On a tracked chassis, this upright plate closes the rear of each side frame and carries the motor housing behind it. Measure outward from the track's middle plane and up from the floor.
- In front: two 6 mm walls, outsides at ±100, from 96 to 326 high, welded on.
- Behind: the motor plate, from -44 to -64, lower edge at 145. Then a 5 mm guard from -64 to -159, underside at 95 and top at 323. Under the motor plate, a 4 mm mud plate from -64 to -68, from 100 to 153 high, shuts the housing. All three are welded on.
- Load: the sprocket's axis is 230 behind the plate. It brings 4,050 N m and 22 kN of track pull.
- Belt below: 250 wide, inner face at about 53. Its steel horns reach 58 to each side and up to 77. Stones can lift the belt until it meets this plate, and no horn may catch.
- Four hoses, up to 20 thick, centred at heights 208, 230, 252 and 274, pass from frame to housing. Fitters need a hand through as well.
- One shape for both sides, 400 a year.

The whole drive hangs on this plate, so I make it 20 mm thick, laser-cut from S355. It stands 3 to 7 mm proud of walls and guard at the sides and top, which gives the fillet welds an edge to sit on.

The horns decide the lower edge. The legs end at 95, so a lifted belt meets them after about 42 mm, with its horn tips at 119. An arch up to 143 leaves 24 mm over them. At 128 mm wide it clears the horns by 6 mm a side, and its top corners have 12 mm radii.

The hoses have one lane, the 30 mm between the inner wall's inside at -94 and the motor plate's back at -64. A 28 x 100 mm slot fills it. Beside it, a window of 88 x 110 mm with 25 mm corners lets a hand in. The plate is flat and plain on both faces, so turning it over serves the other side.

CAD program (CadQuery, mm):

```python
"""End plate. x outward, y up; the slot passes the hoses. Over the belt its lower edge lies flush with the motor guard."""

import cadquery as cq

AXIS_Z = 230  # sprocket and idler; also the radius over the lugs
TRACK_W = 250
END_T, END_HEEL, END_TOP, END_OUT, END_IN = 20, 88, 330, 103, -163
ARCH_W, ARCH_TOP, ARCH_R = 128, 143, 12  # over the horns: a stone lifts the belt against the legs before a horn can reach the arch
END_WINDOW, END_WINDOW_AT = (88, 110), (24, 238)  # a hand hole for the hoses
GUARD_R = 135
HOSE_PITCH = 22
HOSE_SLOT, HOSE_SLOT_OUT = (28, 100), -79
HOSE_RUN_Z = AXIS_Z + HOSE_PITCH / 2

low, arch = AXIS_Z - GUARD_R, ARCH_W / 2
plate = (
    cq.Workplane("XY")
    .polyline([
        (END_IN, END_TOP), (END_IN, END_HEEL), (-TRACK_W / 2 - 2 * (low - END_HEEL), END_HEEL), (-TRACK_W / 2, low), (-arch, low), (-arch, ARCH_TOP), (arch, ARCH_TOP), (arch, low),
        (END_OUT, low), (END_OUT, END_TOP),
    ])
    .close()
    .extrude(END_T / 2, both=True)
)
plate = plate.edges("|Z").filter(lambda e: abs(e.Center().y - ARCH_TOP) < 0.01).fillet(ARCH_R)
plate = plate.edges("|Z").edges("<X or >X").fillet(4)

slot = (
    cq.Workplane("XY")
    .center(HOSE_SLOT_OUT, HOSE_RUN_Z)
    .slot2D(HOSE_SLOT[1], HOSE_SLOT[0], 90)
    .extrude(END_T, both=True)
)
window = (
    cq.Workplane("XY")
    .center(*END_WINDOW_AT)
    .rect(*END_WINDOW)
    .extrude(END_T, both=True)
    .edges("|Z")
    .fillet(25)
)

result = plate.cut(slot).cut(window)
```
